- Job: back the hem of a waiter robot's plastic skirt against kicks, and carry the touch switch at its front.
- Datum: the robot's vertical axis and the floor; the front is at 270°.
- Above: a chassis disc, 552 mm across, underside 70 mm up. Seven tapped lugs under it, reaching outward from radius 244, hold the part at 27, 65, 115, 153, 224, 270 and 316°.
- Outside: the skirt's inner face, radius 285. The adhesive switch is 640 long, 16 high and 4 thick, centred at the front and 55 mm up. The hem must move 3 mm before it touches the switch.
- Inside: castor wheels sweep out to radius 270 at 45 mm above the floor and 275 at 40 mm.
- Load: touches of 55 N anywhere along the switch.
- Mop water; hands reach under the hem.
- 100 a year.

The switch sets the outside: 285 − 3 − 4 gives a radius of 278 mm. A mild steel strip, 25 × 4.76 mm, is rolled to it and welded shut.

The castors set the depth. The ring's inside radius is 273.2 mm and its lower edge is 45 mm up, where the wheels reach 270. Made 5 mm deeper, it would be struck at 275. Its upper edge lies partly under the rim of the chassis disc.

The switch runs 96 mm past its last lug at each end, into a span of 341 mm. Taken as a plain beam, 55 N at the switch's end gives 55 × 96 × 245 / 341 / 94 = 40 MPa and moves the ring about 0.6 mm, so the hem closes the switch before the ring gives way.

The weld is at 0°. The switch covers 66° each side of the front, so its end stays 24° away and it lies on smooth strip. All four long edges are broken by 0.4 mm for hands, and zinc plating stands the mop water.

The model, in OpenSCAD:

```openscad
// Skirt ring. Its upper edge lies on z = 0, which is 70 mm above the floor; the front is -y.

$fn = 360;

THICK = 4.76;
EDGE_BREAK = 0.4;  // on the cut edges of chassis and skirt ring, which a hand meets under the hem
WALL = 3;
HEM_R = 288;
RING_GAP = 7;  // the ring stands clear inside the hem and backs it against kicks
RING_H = 25;
RING_R = HEM_R - WALL - RING_GAP;

as_rolled = false;

// The section of the strip, with its edges broken.
module section(edge_break) {
    translate([RING_R - THICK, -RING_H])
        hull() {
            translate([edge_break, 0])
                square([THICK - 2 * edge_break, RING_H]);
            translate([0, edge_break])
                square([THICK, RING_H - 2 * edge_break]);
        }
}

// A strip rolled shut to this outer radius, with its seam at that angle.
module hoop(radius, turn = -90, gap = 0.4) {
    rotate([0, 0, turn])
        rotate_extrude(angle = 360 - gap / radius * 180 / PI)
            children();
}

hoop(RING_R, 0)
    section(as_rolled ? 0 : EDGE_BREAK);
```
